Design the bow section of a model sailboat, 170 mm long, which also holds the unstayed mast. From its aft face, the mast's axis meets the deck at 23 mm and leans 7 degrees aft. The mast is a 6 mm tube that reaches 60 mm below deck and must turn freely 90 degrees each way. A 16 mm disk, 2.4 thick, is fixed to it with its underside 1.2 mm below the deck. The disk has a forward notch 7 mm wide, 5.2 from the axis. The rig must stay in when lifted with 30 N, yet come out by hand when turned to face backward. A gust adds 3 N, 480 mm up. The hull narrows from 94 to 13 mm wide. A 5 mm spigot enters from behind, notched 2.2 mm wide on the centreline, and a separate stem piece is glued to the front. The boat sails in water; 60 a year.

The gust makes 3 × 480 = 1.44 N m at the deck, which the socket takes as side forces of about 24 N at its foot and 27 N at the deck. A blind bore of 6.3 mm, 60 mm deep, lets the mast turn with little wobble. It stands in a boss with about 2 mm of wall, tied to deck and bottom by a 1.6 mm web on the centreline. The web also enters the notch in the next section's spigot.

A lip 6 mm wide reaches over the disk from behind and overlaps it by 2.4 mm. Only the disk's notch passes it, and that takes half a turn. At 30 N the lip sees about 9 MPa.

I print the piece in PLA, standing on its aft end. The boss is pointed aft so that it starts without support, and the hollow closes forward in a 45 degree gable instead of a flat roof. The bore is drilled round after printing. A tenon of 4 × 2.4 × 36 mm locates the stem piece.

The part in CadQuery (millimetres):

```python
"""Hull bow: x forward from the boat's stern, so that this piece's aft face lies at 510; y to port; z up, with the deck at -1 where the mast meets it."""

import math
from functools import cache
import cadquery as cq

WALL = 1.2
WEB = 1.6
PLAY = 0.3
SEAMS = (0, 185, 370, 510, 680, 695)  # stern, middle, foredeck, bow, nose cap
NOSE_TENON, NOSE_TENON_Z = (4, 2.4, 36), -62
LINES = (  # x, half beam, ridge, deck edge, gunwale bevel, chine half beam, chine, keel
    (0, 80, 0, 0, 2.5, 71, -33, -44),
    (90, 82, 0, 0, 2.5, 72, -45, -60),
    (185, 80, 0, 0, 3, 68, -51, -68),
    (280, 73, 0, -1, 3.5, 61, -56, -76),
    (370, 64, 0, -2, 4, 52, -62, -82),
    (450, 55, 0, -3.5, 4.5, 43, -67, -85),
    (530, 44, -1, -5.5, 5, 34, -70, -85),
    (600, 29, -5.5, -9, 4.5, 22, -72, -83),
    (650, 15, -10, -12, 3, 11, -73, -80),
    (680, 6.5, -12.5, -13.5, 2.2, 5, -73, -77),
    (695, 2.5, -14, -14.4, 1, 2.2, -73, -75),
)
KEEL_FLAT = 3
MAST_X = 533
MAST_Z = -1
MAST_RAKE = 7
MAST_D = 6
SOCKET_D, SOCKET_DEPTH = 6.3, 60
DISK_R, DISK_T, DISK_Z, CATCH_W, CATCH_R = 8, 2.4, -1.2, 6, 5.6  # the disk's height is set as it is glued
MAST_AXES = cq.Location((MAST_X, 0, MAST_Z)) * cq.Location((0, 0, 0), (0, 1, 0), -MAST_RAKE)


def faired(rows, x):
    """The row at x, on smooth curves through the rows that never overshoot them."""
    rates = [[(v - u) / (b[0] - a[0]) for u, v in zip(a, b)] for a, b in zip(rows, rows[1:])]
    slopes = [rates[0], *([2 * p * q / (p + q) if p * q > 0 else 0 for p, q in zip(a, b)] for a, b in zip(rates, rates[1:])), rates[-1]]
    k = min(max(sum(row[0] <= x for row in rows) - 1, 0), len(rows) - 2)
    h = rows[k + 1][0] - rows[k][0]
    t = (x - rows[k][0]) / h
    return [(1 + 2 * t) * (1 - t) ** 2 * a + t * (1 - t) ** 2 * h * p + t * t * (3 - 2 * t) * b + t * t * (t - 1) * h * q for a, b, p, q in zip(rows[k], rows[k + 1], slopes[k], slopes[k + 1])]


def station(x, inset=0.0):
    """The hull's section at x: ridge, deck edge, gunwale, chine and keel flat."""
    _, beam, ridge, edge, bevel, chine_beam, chine, keel = faired(LINES, x)
    side = [(beam - bevel, edge), (beam, edge - bevel), (chine_beam, chine), (KEEL_FLAT / 2, keel)]
    corners = [cq.Vector(x, y, z) for y, z in [(0, ridge), *side, *((-y, z) for y, z in side[::-1])]]
    inward = [(b - a).normalized().cross(cq.Vector(1, 0, 0)) for a, b in zip(corners, corners[1:] + corners[:1])]
    return cq.Wire.makePolygon([p + (m + n) * (inset / (1 + m.dot(n))) for p, m, n in zip(corners, inward[-1:] + inward, inward)], close=True)


@cache
def hull_body(aft, fore, inset=0.0):
    return cq.Solid.makeLoft([station(aft + (fore - aft) * k / 6, inset) for k in range(7)])


aft, fore = SEAMS[3], SEAMS[4]
mast, seat = cq.Plane(MAST_AXES), DISK_Z - PLAY

# mast socket and its boss, pointed aft so that they print, on a web
inside = (
    cq.Workplane("XZ")
    .polyline([(aft, 2), (MAST_X, 2), (MAST_X + 10, -87), (aft, -87)])
    .close()
    .extrude(WEB / 2, both=True)
)
for radius, depth in ((MAST_D / 2 + 2.2, 100), (DISK_R + 2, 9)):
    flank = radius / math.sqrt(2)
    inside = inside.union(
        cq.Workplane(mast)
        .workplane(offset=5)
        .moveTo(-2 * flank, 0)
        .lineTo(-flank, flank)
        .threePointArc((radius, 0), (-flank, -flank))
        .close()
        .extrude(-depth)
    )
inside = inside.intersect(cq.Workplane(obj=hull_body(aft, fore, WALL / 2)))

# closed forward by a gable, which prints without a bridge
room = (
    cq.Workplane("XY")
    .polyline([(aft - 1, -60), (fore - 62, -60), (fore - 2, 0), (fore - 62, 60), (aft - 1, 60)])
    .close()
    .extrude(-90)
    .intersect(cq.Workplane(obj=hull_body(aft, fore, WALL)))
)

bow = (
    cq.Workplane(obj=hull_body(aft, fore))
    .cut(room)
    .union(inside)
    .cut(cq.Workplane(mast).workplane(offset=seat).circle(DISK_R + 0.5).extrude(6))
)

# lip that keeps the mast disk down
under = DISK_Z + DISK_T + 0.4
lip = (
    cq.Workplane(cq.Plane(MAST_AXES * cq.Location((0, 0, 0), (1, 0, 0), 90)))
    .polyline([(-DISK_R - 0.8, 0), (-DISK_R - 0.8, under), (-CATCH_R, under), (-CATCH_R, under + 2.6), (-12, under + 2.6), (-18, 2), (-14, 1.4)])
    .close()
    .extrude(CATCH_W / 2, both=True)
)
socket = cq.Workplane(mast).circle(SOCKET_D / 2).extrude(-SOCKET_DEPTH)
lead_in = cq.Solid.makeCone(MAST_D / 2, MAST_D / 2 + 0.8, 0.8, pnt=cq.Vector(0, 0, seat - 0.8)).moved(MAST_AXES)
tenon = cq.Workplane("XY", origin=(fore, 0, NOSE_TENON_Z)).box(*NOSE_TENON, centered=(False, True, False))

result = bow.union(lip).cut(socket).cut(cq.Workplane(obj=lead_in)).union(tenon)
```
